- Closes the top, front and sides of a 1U switch, after the electronics are in. Fits a 450 mm rack opening, 44.45 mm high.
- Datum, mm: mid-width, mid-depth (y forward), underside.
- Chassis: side dimples reach x±219.2; floor top z1, front edge y128.2; rear wall's inner face y−122.5; rear flange dimples z40.3.
- M3 screws: from below, x−150/10/170, y122.5; from behind, x54.5, z35.8.
- Through the front (x,z): jacks x−174.5 to 0.1, z6.6–31.9, to y129; SFP cages 14.5×25.5, x−185.4/−204.9, from z6.6, to y130; USB 5.7×13.1 (181.4,13.5); buttons x191/209.4, z10.5.
- Lamps: 2 mm square, z35.2, twelve at 6.985 pitch about x−43.4 and x−131, four at 9.75 about x−195.15; four 2.4 round, x209.4, z16.3 upward at 5.25.
- Earthing springs span 0.4 round jacks, 0.5 round cages.
- Air: in at +x, out at −x, y−83.5/−33.5/16.5/66.5; openings under 6; two thirds of the intake through the rear pair. Chassis openings behind: intake 44×32, z21; exhaust 36 round, z22, at the rear three, and 18×26 at y79, z23.
- Rack-ear M3 screws: y95/111, z14.35/28.85.
- 20,000 a year.

The jacks and SFP cages stand proud of the front, so this piece cannot simply drop on. It is lowered 15 mm ahead and slid back, and its windows pass over the ports.

It is stamped and folded from 0.8 mm galvanised steel, painted outside, with window edges left bare for the earthing springs. It is also bare zinc where it meets the chassis: under the front flange and the rear hem, and on the lip.

- **Front flange.** It is 11 mm wide and lies on the chassis floor. Three tabs, 20 mm wide and sloped at 20°, ride up onto the floor. They reach about 14 mm behind its front edge, which sets the slide.
- **Rear.** A 16 mm lip turns down inside the chassis wall and carries the rear screw's nut. The rear edges of top and sides are hemmed, with an open fold of 0.65 mm inside radius that spares the zinc.
- **Sides.** They are folded 0.5° past square, which brings each side in by 0.3 mm at the dimples, 7 mm up. Square sides would be 438.4 mm apart inside, which is just the reach of the chassis's dimples, so nothing would press them there. Their bottom edges stand in by 0.4 mm, and are sprung out by hand as the cover goes on. The front is narrower by as much at each end to clear them, which leaves a gap of 0.7 mm at its corners once the dimples hold the sides square.
- **Windows.** They leave 0.4 mm round the jacks and lamps, 0.5 mm round the cages.
- **Vents.** Exhaust diamonds are 4.3 × 4.0 mm with 0.9 mm webs. Intake holes are 5 mm, 39 in each rear field and 20 in each front one.

CAD program (CadQuery, mm):

```python
"""Cover."""

from math import cos, radians, sin, tan
import cadquery as cq

W, D, H = 440, 257, 43.2
FRONT, BACK = D / 2, -D / 2
COVER_T, TRAY_T = 0.8, 1.0  # each is also the inside radius of its bends
HEM_R = 0.65  # an open hem, which spares the zinc
TOE_IN = 0.5  # degrees past square, so that the sides press on the chassis's dimples
RELIEF, CORNER_GAP = 0.5, 0.3
SIDE_HEM, TOP_HEM = 5, 10.5  # their lengths
REAR = BACK + 5  # outer face of the rear wall
SILL_W = 11  # the cover's front flange
RAMP_W, RAMP_L, RAMP_ANGLE, RAMP_Y = 20, 3, 20, FRONT - SILL_W - 0.3  # its tabs ride up onto the floor
LIP_W, LIP_Z, LIP_GAP = 16, 31, 1  # the cover's rear lip carries the screw's nut
REAR_SCREW = (54.5, 35.8)  # set a little low, so that its nut clears the lip's bend
SILL_SCREWS = [(x, FRONT - 6) for x in (-150, 10, 170)]
CLINCH_HOLE = 4.2
EAR_HOLE, EAR_HOLES = 4.2, [(y, H / 2 + z) for y in (95, 111) for z in (-7.25, 7.25)]
VENT_Y, VENT_Z = [-83.5 + 50 * i for i in range(4)], 24.5
VENT_PITCH, VENT_HOLE = (5.6, 5.25), (4.3, 4.0)
INTAKE_Z, INTAKE_D, INTAKE_PITCH = 21, 5, (6.3, 5.4)  # perforation of the +x side
INTAKE_ROWS = (6, 6, 3, 3)  # from the rear: two thirds of it is in the rear pair
PCB = 1.6
STANDOFF = 5
DECK = STANDOFF + PCB  # top of the main board
JACK_X = (-43.4, -131)
JACK_SIZE = (87, 30, 25.3)
JACK_PITCH = 13.97
CAGE_X = (-185.4, -204.9)
CAGE_T = 0.25
CAGE_H = 25.5
SFP_W = 14
WINDOW_GAP, CAGE_GAP = 0.4, 0.5  # round what passes through the front
USB_AT, USB_SIZE = (181.4, 13.5), (5.7, 19, 13.1)
BUTTON_X, BUTTON_Z, PINHOLE = (209.4, 191), 10.5, 2.4
STATUS_X, STATUS_Z, STATUS_D = BUTTON_X[0], [16.3 + 5.25 * i for i in range(4)], 2.4
LAMP_Z = 35.2
PIPE = 2
PORT_COMB = dict(count=12, pitch=JACK_PITCH / 2)
UPLINK_COMB = dict(count=4, pitch=(CAGE_X[0] - CAGE_X[1]) / 2)
UPLINK_X = sum(CAGE_X) / 2
COMBS = [(x, PORT_COMB) for x in JACK_X] + [(UPLINK_X, UPLINK_COMB)]


def row(count, pitch, centre=0):
    return [centre + pitch * (i - (count - 1) / 2) for i in range(count)]


PORT_LEDS = [x for at, c in COMBS for x in row(c["count"], c["pitch"], at)]
FRONT_WINDOWS = [  # x, z, width, height
    (sum(JACK_X) / 2, DECK + JACK_SIZE[2] / 2, JACK_X[0] - JACK_X[1] + JACK_SIZE[0] + 2 * WINDOW_GAP, JACK_SIZE[2] + 2 * WINDOW_GAP),
    *[(x, DECK + CAGE_H / 2, SFP_W + 2 * CAGE_T + 2 * CAGE_GAP, CAGE_H + 2 * CAGE_GAP) for x in CAGE_X],
    (*USB_AT, USB_SIZE[0] + 2 * WINDOW_GAP, USB_SIZE[2] + 2 * WINDOW_GAP),
    *[(x, LAMP_Z, PIPE + 2 * WINDOW_GAP, PIPE + 2 * WINDOW_GAP) for x in PORT_LEDS]]
FRONT_HOLES = [(x, BUTTON_Z, PINHOLE) for x in BUTTON_X] + [(STATUS_X, z, STATUS_D + 2 * WINDOW_GAP) for z in STATUS_Z]
CLUSTERS = [(i, j) for n, m in ((4, 3), (3, 2)) for i in row(n, 2) for j in row(m, 2)]
VENTS = [(y + (i + di) * VENT_PITCH[0], VENT_Z + (j + dj) * VENT_PITCH[1])
         for y in VENT_Y for i, j in CLUSTERS for di, dj in ((0.5, 0), (-0.5, 0), (0, 0.5), (0, -0.5))]
INTAKES = [(y, z) for at, rows in zip(VENT_Y, INTAKE_ROWS) for i, z in enumerate(row(max(INTAKE_ROWS), INTAKE_PITCH[1], INTAKE_Z)[:rows])
           for y in row(7 - i % 2, INTAKE_PITCH[0], at)]
DIAMOND = [(VENT_HOLE[0] / 2, 0), (0, VENT_HOLE[1] / 2), (-VENT_HOLE[0] / 2, 0), (0, -VENT_HOLE[1] / 2)]


def folded(plane, t, *points):
    """Section of a sheet along its middle line; the inside radius is one thickness."""
    line = [cq.Vector(*p) for p in points]
    runs = [(b - a).normalized() for a, b in zip(line, line[1:])]
    sides = [cq.Vector(-u.y, u.x) * (t / 2) for u in runs]
    left, right = [line[0] + sides[0]], [line[0] - sides[0]]
    for p, u, v, m, n in zip(line[1:], runs, runs[1:], sides, sides[1:]):
        setback = 1.5 * t * tan(u.getAngle(v) / 2)
        start, end = p - u * setback, p + v * setback
        left += [start + m, end + n]
        right += [start - m, end - n]
    left.append(line[-1] + sides[-1])
    right.append(line[-1] - sides[-1])
    right.reverse()

    section = plane.moveTo(left[0].x, left[0].y)
    for edge in (left[1:], right[1:]):
        if edge[-1] is right[-1]:
            section = section.lineTo(right[0].x, right[0].y)
        for i, p in enumerate(edge):  # straight runs and bends alternate
            if i % 2:
                section = section.tangentArcPoint((p.x, p.y), relative=False)
            else:
                section = section.lineTo(p.x, p.y)
    return section.close()


def hem(plane, length):
    """Section of the cover's hem: the fold touches x = 0, the outer face lies on y = 0."""
    r = HEM_R + COVER_T
    return (
        plane.moveTo(r, 0)
        .threePointArc((0, -r), (r, -2 * r))
        .lineTo(length, -2 * r)
        .lineTo(length, COVER_T - 2 * r)
        .lineTo(r, COVER_T - 2 * r)
        .threePointArc((r - HEM_R, -r), (r, -COVER_T))
        .close()
    )


t, x, z = COVER_T, (W - COVER_T) / 2, H - COVER_T / 2
toe = radians(TOE_IN)
foot = (x - z * sin(toe), z - z * cos(toe))  # of the +x side, turned in about its top corner
inner = foot[0] - t / 2 - CORNER_GAP  # half width of the front, which clears the sides' feet
fold = HEM_R + t
lip_y = REAR + TRAY_T + t / 2
notch = 2 * t + RELIEF

# top and sides
cover = folded(cq.Workplane("XZ", origin=(0, FRONT, 0)), t, (-foot[0], foot[1]), (-x, z), (x, z), foot).extrude(D - fold)
cover = cover.cut(
    cq.Workplane(origin=(0, FRONT - notch, H - notch)).box(W, notch, notch, centered=(True, False, False))
)

# front, with the sill that lies on the tray's floor
front = folded(
    cq.Workplane("YZ"), t,
    (FRONT - notch, z), (FRONT - t / 2, z), (FRONT - t / 2, TRAY_T + t / 2), (FRONT - SILL_W, TRAY_T + t / 2),
).extrude(inner, both=True)
cover = cover.union(front)
for s in (-1, 1):
    cover = cover.cut(cq.Workplane(origin=(s * W / 2, FRONT, H)).box(2 * notch, 2 * notch, 2 * notch))
sill, slope = TRAY_T + t / 2, radians(RAMP_ANGLE)
for u, _ in SILL_SCREWS:
    ramp = folded(
        cq.Workplane("YZ", origin=(u, 0, 0)), t,
        (RAMP_Y + 1, sill), (RAMP_Y, sill), (RAMP_Y - RAMP_L * cos(slope), sill + RAMP_L * sin(slope)),
    ).extrude(RAMP_W / 2, both=True)
    cover = cover.union(ramp)

# rear hem of the top, which lies on the tray's flange; a lip turns down from it inside the rear wall
top_hem = hem(cq.Workplane("YZ", origin=(0, BACK, H)), TOP_HEM).extrude(W / 2 - 2 * fold - CORNER_GAP, both=True)
cover = cover.union(top_hem)
leaf, root = H - 2 * fold + t / 2, REAR + TRAY_T - t - RELIEF
cover = cover.cut(
    cq.Workplane(origin=(REAR_SCREW[0], root, leaf)).box(LIP_W + 2 * LIP_GAP, TOP_HEM, t, centered=(True, False, True))
)
lip = folded(
    cq.Workplane("YZ", origin=(REAR_SCREW[0], 0, 0)), t, (root, leaf), (lip_y, leaf), (lip_y, LIP_Z)
).extrude(LIP_W / 2, both=True)
cover = cover.union(lip)

# rear hems of the sides
side_plane = cq.Plane(origin=(-W / 2, BACK, 0), xDir=(0, 1, 0), normal=(0, 0, 1))
side_hem = hem(cq.Workplane(side_plane), SIDE_HEM).extrude(H - 2 * fold)
side_hem = side_hem.rotate((-x, 0, z), (-x, 1, z), -TOE_IN)  # leans with its side
cover = cover.union(side_hem).union(side_hem.mirror("YZ"))

# port, lamp and button openings
openings = cq.Workplane("XZ", origin=(0, FRONT, 0))
for u, v, w, h in FRONT_WINDOWS:
    openings = openings.moveTo(u, v).rect(w, h)
for u, v, d in FRONT_HOLES:
    openings = openings.moveTo(u, v).circle(d / 2)
cover = cover.cut(openings.extrude(t))
cover = cover.cut(
    cq.Workplane("XY", origin=(0, 0, TRAY_T)).pushPoints(SILL_SCREWS).circle(CLINCH_HOLE / 2).extrude(t)
)
cover = cover.cut(
    cq.Workplane("XZ", origin=(0, REAR + TRAY_T + t, 0)).moveTo(*REAR_SCREW).circle(CLINCH_HOLE / 2).extrude(t)
)

# ear holes, intake and exhaust, cut deep enough for the sides' lean
for u in (-W / 2, W / 2 - 2 * t):
    cover = cover.cut(
        cq.Workplane("YZ", origin=(u, 0, 0)).pushPoints(EAR_HOLES).circle(EAR_HOLE / 2).extrude(2 * t)
    )
cover = cover.cut(
    cq.Workplane("YZ", origin=(W / 2 - 2 * t, 0, 0)).pushPoints(INTAKES).circle(INTAKE_D / 2).extrude(2 * t)
)
vents = cq.Sketch().push(VENTS).polygon(DIAMOND + DIAMOND[:1])
cover = cover.cut(cq.Workplane("YZ", origin=(-W / 2, 0, 0)).placeSketch(vents).extrude(2 * t))

result = cover
```
